- Five of these, stacked at 5.5 mm pitch, split and cool the arc in each pole of a three-pole 600 V, 30 A switch.
- 15 per switch, 15,000 a year.
- Datum: the middle of the slots that hold the plate; x towards the switch's crossbar.
- Side cheeks: fibre, 1.5 mm thick, 22 mm apart inside, reaching 16 mm each way from the datum. Each has one slot per plate, 8.3 x 1.8 mm. The plates also have to hold the two cheeks together.
- A copper arm 4 mm thick swings through the stack on its centre line. It comes in from the crossbar's side, and its tip gets no closer than x 6.5 mm.
- The arc must be drawn away from the arm's tip, towards negative x.
- Short bursts of arc heat at each switching under load; no mechanical load beyond handling and vibration.

An arc is drawn towards steel, so the plate has to be magnetic; copper or brass would cool the arc but not pull it in. DC01, 1.5 mm thick and zinc plated, does this cheaply, and 15,000 a year pays for a stamping die.

The notch does the steering. It is 15 mm wide at the mouth, which leaves 5.5 mm on each side of the arm, and about 14 mm wide at the arm's tip. From there it closes to a rounded V some 11 mm further in. The arc runs into that narrow end, away from the contacts. At 5.5 mm pitch there are 4 mm of air between plates.

The body is 28 mm long and fills the 22 mm between the cheeks. An 8 mm tab on each side passes through its slot and stands out 1 mm behind the cheek. There it is spread to 9.6 mm, wider than the 8.3 mm slot, so the plates hold the cheeks together without screws.

CAD program (CadQuery, mm):

```python
"""Arc plate. Its tabs pass through the cheeks and are spread behind them."""

import cadquery as cq

CHUTE_W = 22
ARC_T = 1.5
TAB_L = 8
STAKE_L = 9.6

staked = True

w, tab, cheek = CHUTE_W / 2, TAB_L / 2, CHUTE_W / 2 + ARC_T
head = [(STAKE_L / 2, cheek + 1), (STAKE_L / 2, cheek), (tab, cheek)] if staked else [(tab, cheek + STAKE_L / TAB_L)]
half = [(-13, w), (-tab, w), *[(-x, y) for x, y in head[::-1]], *head, (tab, w), (15, w), (15, 7.5), (3, 7)]

plate = (
    cq.Workplane("XY")
    .workplane(offset=-ARC_T / 2)
    .polyline([*half, (-5, 0), *[(x, -y) for x, y in half[::-1]]])
    .close()
    .extrude(ARC_T)
)

# Outer corners, then the two shoulders and the root of the notch
plate = plate.edges("|Z").edges("<X or >X").fillet(1)
plate = plate.edges("|Z").edges(cq.selectors.BoxSelector((2, -8, -1), (4, 8, 1))).fillet(2)
plate = plate.edges("|Z").edges(cq.selectors.NearestToPointSelector((-5, 0, 0))).fillet(1.5)

result = plate
```
